Two pneumatic wheels run side by side on each of a field robot's six axles (150 pairs a year), and one part must carry both on the 25 h7 axle and pass on up to 60 Nm through an 8 x 7 x 50 mm key. Measured outward from the mid-plane of the inner wheel's disc, the outer disc lies at 94 mm, the key's middle at 47 mm, a 32 mm spacer bears on the part at -2.5 mm and a 35 mm washer clamps it at 96.5 mm; both discs are 3 mm thick with a 40 mm hole and four M8 holes on a 70 mm circle. The inner tyre's valve, 8 mm across, comes in from the rim at 15 mm, ends square 33.8 mm from the axis and turns outward at 38.8 mm, midway between two wheel screws. Its extension, 10 mm across, runs on outward from 24 mm, and a kerb can put 3 kN on the pair.

With the wheels screwed on from both ends, the natural shape is a spool. It is turned from 6061-T6 bar and left bare, and the keyway is broached right through.

The flange faces stand 91 mm apart, against the discs' inner sides. Each flange is 14 mm thick, so an M8 x 16 screw through the 3 mm disc has 13 mm of thread. At 88 mm across, it leaves 5 mm of metal outside the threads. A 39.8 mm pilot, 4 mm long, centres each wheel, so the screws do not have to.

Between the flanges the waist drops to 42 mm, which saves weight and leaves room for the valve extension. A 12 mm notch, open at the rim of both flanges, lets that through the outer one and takes the valve itself in the inner one. The valve's square end sets its depth. With a floor of 6 mm radius about the extension's axis, 38.8 mm out, the corners of that end would lie √(5² + 4²) = 6.4 mm from the floor's centre and foul the flange by 0.4 mm. So the notch goes 2 mm deeper, to 30.8 mm from the hub's axis: the corners then lie √(3² + 4²) = 5 mm from the centre, which leaves them 1 mm.

The key's straight 42 mm presses on 3 mm of keyway: 60,000 / 12.5 / 126 = 38 MPa, which the aluminium carries.

The part in build123d (millimetres):

```python
"""Hub. A spool that carries a wheel on each flange.
Its inner end face lies at z = 0, 2.5 mm inward of the mid-plane of the inner wheel's disc; z points outward."""

from build123d import *

LEAD_IN = 0.5
INNER_TYRE_W, OUTER_TYRE_W = 298, 392
BEAD_D = 101.6
RIM_SHEET = 1.5
RIM_PCD, RIM_PILOT = 70, 40
VALVE_R = BEAD_D / 2 - 12
VALVE_WAY = 12
VALVE_SINK = 2  # the notch's round floor is centred so much deeper than the valve's outward turn, to clear the corners of its square end
WHEEL_BEARING = dict(bore=25, d=52, width=15, ring=33.6, corner=1.1)  # the axle's bearing, 6205-2RS; its bore gives the axle's diameter
AXLE_D = WHEEL_BEARING["bore"]
KEY = 8
HUB_KEYWAY = 3.3
HUB_FLANGE_D = 88
HUB_FLANGE = 14
HUB_WAIST = 42
HUB_PILOT = 4
HUB_LENGTH = OUTER_TYRE_W - INNER_TYRE_W - 2 * RIM_SHEET + 2 * HUB_PILOT
UPRIGHT = (Align.CENTER, Align.CENTER, Align.MIN)


def turned(points):
    """A half section for a revolve about z, from (radius, z) points."""
    with BuildSketch(Plane.XZ) as section:
        with BuildLine():
            Polyline(*points, close=True)
        make_face()
    return section.sketch


def hub_outline():
    """(radius, z) from the inner end face out to the waist."""
    pilot, flange, back = RIM_PILOT / 2 - 0.1, HUB_FLANGE_D / 2, HUB_PILOT + HUB_FLANGE
    return [(pilot - LEAD_IN, 0), (pilot, LEAD_IN), (pilot, HUB_PILOT), (flange - 1, HUB_PILOT), (flange, HUB_PILOT + 1), (flange, back), (HUB_WAIST / 2, back)]


half = [(AXLE_D / 2, LEAD_IN), (AXLE_D / 2 + LEAD_IN, 0), *hub_outline()]
with BuildPart() as hub:
    revolve(turned(half + [(r, HUB_LENGTH - z) for r, z in half[::-1]]), Axis.Z)
    with PolarLocations(RIM_PCD / 2, 4, 45):
        Cylinder(8 / 2, HUB_LENGTH, align=UPRIGHT, mode=Mode.SUBTRACT)
    Box(AXLE_D / 2 + HUB_KEYWAY, KEY, HUB_LENGTH, align=(Align.MIN, Align.CENTER, Align.MIN), mode=Mode.SUBTRACT)
    with BuildSketch():  # the inner valve's way through both flanges
        SlotCenterPoint((HUB_FLANGE_D / 2, 0), (VALVE_R - VALVE_SINK, 0), VALVE_WAY)
    extrude(amount=HUB_LENGTH, mode=Mode.SUBTRACT)

result = hub.part
```
